Design the cover over the spring of an air pressure regulator. It also carries the setting spindle and a locking knob. Heights are from the housing's top face.

- Housing: M50×1.5 thread, −1.5 to −8. Press down a clamping ring, 48/40 mm, at −9.8.
- Diaphragm plate: 39.4 mm brim, top at −6.8; stop it after 1.5 mm lift. Relief air must escape.
- Nut: 29.4 mm across, top at +60, slides 17.5 mm down. Four 3.2 mm slots, 12.8 mm from the axis, must stop it turning against 1 Nm.
- Spindle: 10 mm journal, pushing up 1,208 N through a 20 mm washer at +64.5.
- Knob: lifts 4 mm. When down, its six dogs, 2.6 mm wide at 30° steps with tips at +69.2, must be blocked. Two sprung fingers, tips 18.2 mm from the axis at +59.5, must click into both positions.

Workshop knocks, 0 to 50 °C. 20,000 a year.

So many guides and stops in one cover point to moulding. Glass-filled polyamide, PA6-GF30, gives the stiffness for a constant spring load. The mould's halves part across the outside thread, and a slide draws the ribbed core out from below. A second slide draws upward off the roof with the spindle's hole, as the teeth there would lock the halves.

The roof is 4.5 mm thick. Taken as plain strips, it sees 1,208 × 7.4 / 94 = 95 N·mm per mm, or 28 MPa.

Inside, four ribs up to 3 mm wide run in the nut's slots. Twelve more end at −5.3 and stop the plate's brim after 1.5 mm. Relief air leaves through a 7 × 9 mm opening in front.

On the roof stand twelve teeth, 3 mm high, between which the knob's dogs drop. Lifted 4 mm, the dogs clear them by 1.2 mm. The fingers snap over a bead that stands 0.6 mm proud of their tips, and a 38 mm rim ends the lift. Flats 41 mm apart take a spanner.

The model, in CadQuery:

```python
"""Bonnet."""

from math import radians, tan
import cadquery as cq

DRAFT = 1
DEEP_DRAFT = 0.55
PLAY = 0.2  # a side, between mouldings
REG_TOP_Z = 39
CHAMBER_D = 42
LEDGE_Z = 25
DIAPHRAGM_D = 48
DIAPHRAGM_T = 1.2
RING_T = 3
PLATE_H = 6
RELIEF_LIFT = 1.5
STOP_RIBS = 12
BONNET_THREAD = 50
BONNET_THREAD_L = 8
ROOF_Z = 108
ROOF_T = 4.5
TEETH = 12
TOOTH_W = 2.6
TOOTH_H = 3
NUT_RIBS = 4
NUT_RIB_W = 3
NUT_RIB_R = 13
JOURNAL_D = 10
PLATE_Z = LEDGE_Z + DIAPHRAGM_T
BONNET_D, BONNET_NECK_D, BONNET_FLATS, VENT_AT = 58, 44, 41, (-11.5, 12)
KNOB_LIFT = 4
BARB_Z = 98.5


def lean(length, angle=DEEP_DRAFT):
    return abs(length) * tan(radians(angle))


def turned(*outline):
    """Revolves an outline of (r, z) about z."""
    return cq.Workplane("XZ").polyline(outline).close().revolve(360, (0, 0, 0), (0, 1, 0))


def bonnet_room():
    nose, ceiling = PLATE_Z + RING_T - REG_TOP_Z, ROOF_Z - ROOF_T - REG_TOP_Z
    return (
        turned((0, nose), (CHAMBER_D / 2, nose), (CHAMBER_D / 2 - PLAY, -1), (18, 5), (17.8, 19), (15.4, 23.5), (15, ceiling), (0, ceiling))
        .edges(">Z")
        .fillet(3)
    )


roof, barb, nose = ROOF_Z - REG_TOP_Z, BARB_Z - REG_TOP_Z, PLATE_Z + RING_T - REG_TOP_Z
rim, neck, thread = barb + KNOB_LIFT, BONNET_NECK_D / 2, BONNET_THREAD / 2

bonnet = turned(
    (0, nose), (DIAPHRAGM_D / 2 - PLAY, nose), (DIAPHRAGM_D / 2, -BONNET_THREAD_L), (thread, -BONNET_THREAD_L), (thread, 0),
    (BONNET_D / 2, 0), (BONNET_D / 2, 1.5), (27.5, 2.6), (24.5, 3), (23.8, 4.8), (neck, 5), (neck, 20), (18.6, 25),
    (18, barb - 0.3), (18.8, barb + 2.1), (18, barb + 2.9),  # bead that holds the knob up or down
    (18, rim), (19, rim), (19, rim + 1), (17.6, roof), (0, roof),  # rim that ends its lift
)
bonnet = bonnet.cut(bonnet_room())

journal_r = JOURNAL_D / 2 + PLAY
bonnet = bonnet.cut(
    turned((0, roof), (journal_r, roof), (journal_r - lean(ROOF_T), roof - ROOF_T), (0, roof - ROOF_T))
)

nut_ribs = (
    cq.Workplane("XY", origin=(0, 0, roof - ROOF_T))
    .polarArray(NUT_RIB_R + 1.75, 0, 360, NUT_RIBS)
    .rect(3.5, NUT_RIB_W)
    .extrude(25 - (roof - ROOF_T), taper=DEEP_DRAFT)
)
bonnet = bonnet.union(nut_ribs)

# end the diaphragm's lift
stop_ribs = (
    cq.Workplane("XY", origin=(0, 0, 5))
    .polarArray(20, 0, 360, STOP_RIBS)
    .rect(4, 2.6)
    .extrude(PLATE_Z + PLATE_H + RELIEF_LIFT - REG_TOP_Z - 5, taper=DEEP_DRAFT)
)
bonnet = bonnet.union(stop_ribs)

teeth = (
    cq.Workplane("XY", origin=(0, 0, roof))
    .polarArray(14, 180 / TEETH, 360, TEETH)
    .rect(6, TOOTH_W)
    .extrude(TOOTH_H, taper=3 * DRAFT)
)
bonnet = bonnet.union(teeth)

# spanner flats
flat = (
    cq.Workplane("XY", origin=(0, 0, 5.5))
    .polyline([(0, 0), (-0.15, -10), (3, -10), (3, 10), (-0.15, 10)])
    .close()
    .extrude(20)
    .val()
)
bonnet = bonnet.cut(
    cq.Workplane("XY").polarArray(BONNET_FLATS / 2, 0, 360, 4).eachpoint(lambda loc: flat.moved(loc))
)

# notches in the flange
notch = (
    cq.Workplane("XY", origin=(0, 0, 1.3))
    .polyline([(25.5, -6), (30, -11), (30, 11), (25.5, 6)])
    .close()
    .extrude(4)
    .val()
)
bonnet = bonnet.cut(
    cq.Workplane("XY").polarArray(0, 45, 360, 4).eachpoint(lambda loc: notch.moved(loc))
)

# vent
vent = (
    cq.Workplane("XZ", origin=(VENT_AT[0], -(neck + 1), VENT_AT[1]))
    .rect(7, 9)
    .extrude(9 - (neck + 1), taper=DRAFT)
)
bonnet = bonnet.cut(vent)

result = bonnet
```
